- Lets a green lamp shine down out of a drone's sealed pod, and carries the lamp's board.
- Datum: centre of the outer face, z up into the pod.
- Cover: 1.2 mm thick round a 30 mm hole. The lens must end flush with its outer face. Inside, the cover is free to 50 mm across.
- Lamp board: a disc of 30 mm, 1 mm thick, its underside at z 5.8. It has 2.4 mm holes at y ±10 mm for tapping screws 2.2 × 5. The LEDs hang under it and face down.
- Rain outside; stones and stubble on landing.
- The joint to the cover must be watertight.
- 800 a year.

Clear polycarbonate takes knocks that would crack a more brittle plastic. One moulding can be window and board support together, which saves loose spacers.

- **Window:** a disc of 29.8 mm fills the hole with 0.1 mm to spare all round, flush outside.
- **Flange:** 36 mm across and 1.5 mm thick, on the inside. It gives a glue ledge 3 mm wide, out of the weather. A hard knock from below loads the glue, which is the price of the flush face.
- **Bosses:** two, 4.4 mm across at the top, hold the board at z 5.8. That leaves 4.3 mm between board and window for the LEDs.
- **Pilot holes:** 1.85 mm wide and 4.6 mm deep. The screws end 0.6 mm above the bottom, and 1.2 mm of window stays closed beneath.
- **Moulding:** window and flange are both 1.5 mm thick, the sides have a slight draft, and a 0.4 mm fillet eases each boss's foot.

CAD program (CadQuery, mm):

```python
"""Lens."""

import cadquery as cq

COVER_FLOOR = 1.2
LENS_D = 29.8
LENS_WALL = 1.5
LENS_FLANGE_D = 36
LENS_BOSS_D, LENS_BOSS_Y, LENS_PILOT, LENS_PILOT_L, LENS_FILLET = 4.4, 10, 1.85, 4.6, 0.4
LAMP_Z = 5.8


def cones(bottom_radius, top_radius, height):
    """A cone for each boss, with its top at the lamp."""
    cone = cq.Solid.makeCone(bottom_radius, top_radius, height)
    return (
        cq.Workplane("XY", origin=(0, 0, LAMP_Z - height))
        .pushPoints([(0, -LENS_BOSS_Y), (0, LENS_BOSS_Y)])
        .eachpoint(lambda loc: cone.moved(loc), True, combine=True)
    )


r, top, lean = LENS_D / 2, COVER_FLOOR + LENS_WALL, 0.05
lens = (
    cq.Workplane("XZ")
    .polyline([
        (0, 0),
        (r - lean, 0),
        (r, COVER_FLOOR),
        (LENS_FLANGE_D / 2, COVER_FLOOR),
        (LENS_FLANGE_D / 2 - lean, top),
        (r - 0.5, top),
        (r - 1.5, LENS_WALL),
        (0, LENS_WALL),
    ])
    .close()
    .revolve(360, (0, 0, 0), (0, 1, 0))
    .union(cones(LENS_BOSS_D / 2 + 0.1, LENS_BOSS_D / 2, LAMP_Z - LENS_WALL))
    .cut(cones(LENS_PILOT / 2 - lean, LENS_PILOT / 2, LENS_PILOT_L))
)
lens = (
    lens.edges("%CIRCLE")
    .filter(lambda e: abs(e.Center().z - LENS_WALL) < 0.01)
    .fillet(LENS_FILLET)
)

result = lens
```
